Two nylon crank pins turn in step at 142 rpm on a toy's gearbox, and this part hangs one side of a leg frame from them so that the frame follows their circle without tilting. The pins are 4.6 mm thick, 3.3 mm long and 19.52 mm apart at one height; 6 mm washer heads close their ends. The rod of another frame circles beside this part, half a turn out of step, with its outer face 1.8 mm inboard of the pins' mid-length. Take the point midway between the pins as datum. The frame's flat top lies 15.5 mm below it, and its 2.4 mm screw hole is 12 mm to the rear and 0.5 mm outboard of the pins' mid-length. The screw, a 2.2 mm tapping screw, reaches 6.3 mm above that flat. Pressing on the toy puts up to 50 N upward through the joint. The toy is used indoors, greased at assembly, and 400,000 of these parts are needed a year.

Acetal slides well on greased nylon, so the rod runs straight on the pins without bushes. Its bores are 4.76 mm, 0.16 mm over the pins, in a bar 8 mm high that leaves 1.6 mm round each bore. It is 3 mm thick, which gives 0.3 mm of side float under the washer heads.

A 5 mm wide leg drops from the bar to the frame, with a sloping web on its inner side. The load is light for it: 50 / (5 × 3) = 3.3 MPa straight up. The screw stands 1 mm to the rear and 0.5 mm outboard of the leg's middle, which adds 50 × 1 × 6 / (3 × 5²) = 4 MPa and 50 × 0.5 × 6 / (5 × 3²) = 3.3 MPa of bending. That makes 11 MPa at most, where acetal yields at about 60 MPa. Because the foot lies beyond the rear pin, that pin takes 50 × 21.76 / 19.52 = 56 N, or 4 MPa on its bearing area.

The screw needs more plastic than 3 mm, so a half-round boss 8.2 mm high swells outboard of the leg, with a 1.8 mm pilot 7.5 mm deep. The mould opens along the bores and one slide forms the pilot.

The part in build123d (millimetres):

```python
"""Outer rod. Rides on two crank pins and carries one side of the leg frame, so that the frame cannot tilt. Drawn in its place on the toy's left: x points outboard, y to the rear and z up, and the point midway between the pins is at (20.3, 0, 57.5)."""

import math
from build123d import *

RIB_DRAFT = 0.6
PILOT = 1.8
MODULE = 0.5
MESH_PLAY = 0.02
PINION_TEETH = 10
CRANK_TEETH = 35


def sin(angle):
    return math.sin(math.radians(angle))


def cos(angle):
    return math.cos(math.radians(angle))


def tan(angle):
    return math.tan(math.radians(angle))


def centres(teeth, other):
    return MODULE * (teeth + other) / 2 + MESH_PLAY


CRANK_Z = 57.5
CRANK_SPREAD = 30  # at this angle one pinion meshes with both crank gears while their pins are in step
CRANK_Y = centres(PINION_TEETH, CRANK_TEETH) * cos(CRANK_SPREAD)
CRANKS = [(-CRANK_Y, CRANK_Z), (CRANK_Y, CRANK_Z)]  # y, z of the pins
CRANK_PIN = 4.6
CRANK_PLAY = 0.12
OUTER_ROD_X = 20.3
ROD_W = 3
BAR_Z = (35.8, 42)
FOOT_D = 4.6
OUTER_FOOT = (24 * cos(30), 24 * sin(30))  # x, y of the screw that holds the frame
X = Vector(1, 0, 0)
Z = Vector(0, 0, 1)
CUT = Mode.SUBTRACT


def outline(plane, corners, grow=0):
    """A closed polygon on the plane; a third number rounds that corner."""
    with BuildSketch(plane) as sketch:
        Polygon(*[c[:2] for c in corners], align=None)
        for corner in corners:
            if len(corner) > 2:
                fillet(sketch.vertices().sort_by_distance((*corner[:2], 0))[0], corner[2])
        if grow:
            offset(amount=grow, kind=Kind.INTERSECTION)
    return sketch.sketch


def post(at, way, length, d, draft=RIB_DRAFT):
    """A round peg or hole that is d across where it starts and narrows along way (widens, if the draft is negative)."""
    plane = Plane(at, z_dir=way)
    return Solid.make_cone(d / 2, d / 2 - length * tan(draft), length, plane) if draft else Solid.make_cylinder(d / 2, length, plane)


def prism(sketch, way, depth, draft=0):
    """The sketch drawn along way, narrowing by the draft."""
    face = sketch.face()
    face = face if face.normal_at().dot(way) > 0 else -face
    return Solid.extrude_taper(face, way * depth, draft) if draft else Solid.extrude(face, way * depth)


def rod_foot(x, y, face):
    """The boss for the frame's screw at x and y: round on one side, and straight from there to the rod's face."""
    way = math.copysign(1, x - face)
    with BuildSketch(Plane.XY.offset(BAR_Z[1])) as foot:
        with Locations((x, y)):
            Circle(FOOT_D / 2 - 0.1)
        add(outline(Plane.XY, [(x, y - FOOT_D / 2 + 0.1), (x, y + FOOT_D / 2 - 0.1), (face, y + FOOT_D / 2), (face, y - FOOT_D / 2)]))
        with Locations((face - way * FOOT_D / 2, y)):
            Rectangle(FOOT_D, 2 * FOOT_D, mode=CUT)
    return prism(foot.sketch, Z, 8.2)


foot, face, (x, y) = BAR_Z[1], OUTER_ROD_X - ROD_W / 2, OUTER_FOOT
with BuildPart() as rod:
    with BuildSketch(Plane.YZ.offset(face)):
        with Locations((0, CRANK_Z)):
            SlotCenterToCenter(2 * CRANK_Y, CRANK_PIN + 3.4)
        add(outline(Plane.XY, [(0, CRANK_Z - 3), (y - 3.5, foot + 6), (y - 3.5, foot), (y + 1.5, foot), (y + 1.5, CRANK_Z - 3), (CRANK_Y, CRANK_Z)]))
    extrude(amount=ROD_W)
    add(rod_foot(x, y, face))
    add([post((face, *at), X, 2 * ROD_W, CRANK_PIN + CRANK_PLAY + 0.04, 0) for at in CRANKS], mode=CUT)
    add(post((x, y, foot), Z, 7.5, PILOT), mode=CUT)

result = rod.part
```
